A child sets the lines of a toy arm with a small hand tool, and this piece closes its knob from below while carrying the spring of its slip clutch. Taking the knob's lower edge as zero, the knob has a hexagonal opening 23 mm across flats and 3 mm deep, with a window 5.6 mm wide in two opposite flats, from 2 to 4 mm up; the spring is 9.5 mm across, ends 4.4 mm up, and must be held at a length of 8.4 mm, where it pushes with 3 N. A round shank, 6.7 mm at most where it leaves the tool, turns freely through the centre and reaches 17 mm down, of which at least 10 mm must stay free, and the closed tool stands on a flat hexagonal seat 26 mm across flats. Yearly need: 60,000.

The spring sets the depth. Its top is 4.4 mm above the knob's edge and it is 8.4 mm long, so the floor lies 4 mm below the edge. A low ring of 9.9 mm bore centres the coil there, and a 6.9 mm hole lets the shank turn.

ABS, injection moulded, is cheap and springy enough for two snap hooks. A hexagonal spigot, 22.7 mm across flats, enters the knob and stops it from turning. The hooks rise from the floor, which gives them 6.1 mm of length. They bend 0.45 mm on the way in: 1.5 x 1.1 x 0.45 / 6.1² = 2%, which ABS takes. Their barbs show in the windows, so a screwdriver can release them.

The outside is a hexagon that narrows from 25.2 to 24.4 mm, for grip and draft. Its flat base ends 6 mm below the edge and leaves 11 mm of shank free.

CAD program (CadQuery, mm):

```python
"""Tool sleeve, upright as in use. The knob's lower edge, the brief's zero, lies at Z = 23, and the sleeve's base at Z = 17."""

import math
import cadquery as cq

DRAFT = 1
ARM_T, BARB = 1.1, 0.6          # snap hooks
TOOL_SEAT, KNOB = 17, (23, 35)
TOOL_SPRING_D = 9.5


def polar(r, angle):
    return r * math.cos(math.radians(angle)), r * math.sin(math.radians(angle))


def hexagon(flats, r):
    corners = [polar(flats / math.cos(math.pi / 6), 60 * k) for k in range(6)]
    return cq.Sketch().polygon(corners + corners[:1]).vertices().fillet(r)


def lean(height, draft=DRAFT):
    return abs(height) * math.tan(math.radians(draft))


def hex_block(flats, r, z0, z1, draft=DRAFT):
    """The hexagon stands at z0 and narrows toward z1."""
    inset = lean(z1 - z0, draft)
    return (
        cq.Workplane("XY", origin=(0, 0, z0))
        .placeSketch(
            hexagon(flats, r),
            hexagon(flats - inset, r - inset).moved(cq.Location((0, 0, z1 - z0))),
        )
        .loft(ruled=True)
    )


def block(width, y0, y1, z0, z1, draft=DRAFT, grow=0):
    """The rectangle, moved outward by grow, stands at z0 and narrows toward z1."""
    end = grow - lean(z1 - z0, draft)
    return (
        cq.Workplane("XY", origin=(0, (y0 + y1) / 2, z0))
        .rect(width + 2 * grow, y1 - y0 + 2 * grow)
        .workplane(offset=z1 - z0)
        .rect(width + 2 * end, y1 - y0 + 2 * end)
        .loft(ruled=True)
    )


def hook(length, width, y, z, barb=BARB):
    """A snap arm that stands on the floor z with its front on y; its barb stands out toward +Y, and has a square ledge."""
    side = [(-ARM_T, -0.5), (0, -0.5), (0.06, length), (barb, length), (barb, length + 0.3), (-0.3, length + 1.6), (0.15 - ARM_T, length + 1.6)]
    arm = cq.Workplane("YZ", origin=(0, y, z)).polyline(side).close().extrude(width, both=True)
    return arm.intersect(block(width, y - 3, y + 3, z - 0.5, z + length + 2, 0.7))


def hook_steel(length, width, y, z, top=0.5, reach=2.4):
    """The room in front of a hook, through which the mould forms its ledge."""
    return block(width, y - 0.3, y + reach, z - top, z + length, 0.7, lean(top - 0.5, 0.7))


SLEEVE_FLOOR = TOOL_SEAT + 2
KNOB_BORE, KNOB_HOOK = 11.5, (6.1, 5)
HOOK_FRONT = KNOB_BORE - 0.15


def knob_hook_gap():
    """Frees a hook from the sleeve's wall."""
    return block(KNOB_HOOK[1] + 2.2, HOOK_FRONT - 2, HOOK_FRONT + 3, SLEEVE_FLOOR, SLEEVE_FLOOR + 9, -DRAFT)


part = hex_block(12.6, 2.5, KNOB[0], TOOL_SEAT, 4)
part = part.union(
    cq.Workplane("XY", origin=(0, 0, KNOB[0])).placeSketch(hexagon(KNOB_BORE - 0.15, 1.5)).extrude(2.8)
)
part = part.cut(hex_block(10.1, 1.5, KNOB[0] + 3, SLEEVE_FLOOR))
part = part.union(
    cq.Workplane("XY", origin=(0, 0, SLEEVE_FLOOR - 0.5))
    .circle((TOOL_SPRING_D + 2.6) / 2)
    .circle((TOOL_SPRING_D + 0.4) / 2)
    .extrude(1.7)
)
part = part.cut(
    cq.Workplane("XY", origin=(0, 0, TOOL_SEAT - 1)).circle(6.9 / 2).extrude(KNOB[0] - TOOL_SEAT + 1)
)

gap = knob_hook_gap()
steel = hook_steel(*KNOB_HOOK, HOOK_FRONT, SLEEVE_FLOOR, top=3)
arm = hook(*KNOB_HOOK, HOOK_FRONT, SLEEVE_FLOOR)
for a in (0, 180):
    part = part.cut(gap.rotate((0, 0, 0), (0, 0, 1), a))
    part = part.cut(steel.rotate((0, 0, 0), (0, 0, 1), a))
    part = part.union(arm.rotate((0, 0, 0), (0, 0, 1), a))

result = part
```
